A user must fix a 3.5 inch hard drive in its carrier without tools, and get it out again years later. Two of these pieces hold each drive, one per side, and twelve drives go in each server: 240,000 a year.

Measure outward from the drive's side, and up from the line of its side holes.

- Drive: two 6-32 threaded holes 101.6 apart, about 2.64 mm inside the thread. Weight 0.75 kg; plugging in adds 20 N along the drive, shared by four holes.
- Carrier: a rubber grommet at each hole, bore 2.3 mm, from 0 to 4 mm out. The carrier's wall ends at 3 mm. In its bay the carrier has 0.4 mm of play to each side.
- Bay wall: 9.2 mm out. Guide ramps on it come in to 6.7 mm, but only lower than 1.85 mm below the hole line.

Once the carrier is in its bay, the piece must not be able to work loose. Flame class V0, up to 60 °C.

Pins pushed through the grommets replace screws: the rubber grips them, and the drive hangs in rubber. One PC-ABS V0 moulding carries both pins, 101.6 mm apart on a bar 8 mm high and 2 mm thick. The bar lies on the grommets and ends 6 mm out, 0.7 mm clear of the ramps.

The pins are 2.7 mm at the root, which stretches the 2.3 mm bore, and taper to pass the thread. They are 7.6 mm long and so reach 3.6 mm into the drive. Each carries about 5 N at up to 4 mm: 20 N mm on 1.9 mm³, some 10 MPa.

The last 7 mm at each end flare outward by 2.3 mm. Outside the bay they are finger tabs. Inside it they stand 0.9 mm from the wall, or 1.3 mm with the carrier hard over to the other side, so the pins can back out by no more than that and 2.3 mm stays engaged. The tabs are only 3.4 mm high, to pass above the ramps.

The bar is higher and must pass beside the ramps. Backed out until its tabs touch the wall, it ends 6.9 mm out, 0.2 mm past the ramps' edges, and with a square edge the carrier could catch on them when it is pulled. The bar's outer edge therefore has a chamfer of 0.5 mm at 45° along both sides and round the ends up to the tabs, so that the ramps press the bar in by those 0.2 mm as it passes.

CAD program (CadQuery, mm):

```python
"""Side strip. Its pins enter the drive's 6-32 side holes, 101.6 apart

z = 0 is the face that lies on the grommets, 4 mm out from the drive's side, and z points into the drive.
"""

from math import radians, tan
import cadquery as cq

WALL = 2
STRIP_END, STRIP_TAB, STRIP_FLARE = 4.5, 7, 2.3  # a side strip beyond its pin, and its finger tab
DRIVE_END = 172.5
DRIVE_HOLES = (DRIVE_END - 28.5 - 101.6, DRIVE_END - 28.5)


def post(z, d, height, taper=0.5):
    """A round boss at each pin, d across at its foot."""
    return (
        cq.Workplane("XY", origin=(0, 0, z))
        .pushPoints([(-span / 2, 0), (span / 2, 0)])
        .circle(d / 2)
        .extrude(height, taper=taper)
    )


span = DRIVE_HOLES[1] - DRIVE_HOLES[0]
end, tip = span / 2 + STRIP_END, span / 2 + STRIP_END + STRIP_TAB

# the finger tabs flare out to the cage wall, which so keeps the pins in
profile = (
    cq.Workplane("XZ")
    .polyline([(0, -WALL), (end, -WALL), (tip, -WALL - STRIP_FLARE), (tip, -STRIP_FLARE), (end, 0), (0, 0)])
    .mirrorY()
    .extrude(4, both=True)
)

result = (
    cq.Workplane("XY")
    .slot2D(2 * end, 8)
    .extrude(-WALL)
    .faces("<Z").edges().chamfer(0.5)  # on it the guide ramps press a backed-out bar in as it passes
    .union(cq.Workplane("XY").slot2D(2 * tip, 3.4).extrude(-WALL - STRIP_FLARE))
    .intersect(profile)
    .union(post(0, 2.7, 7))
    .union(post(7, 2.7 - 14 * tan(radians(0.5)), 0.6, 35))
)
```
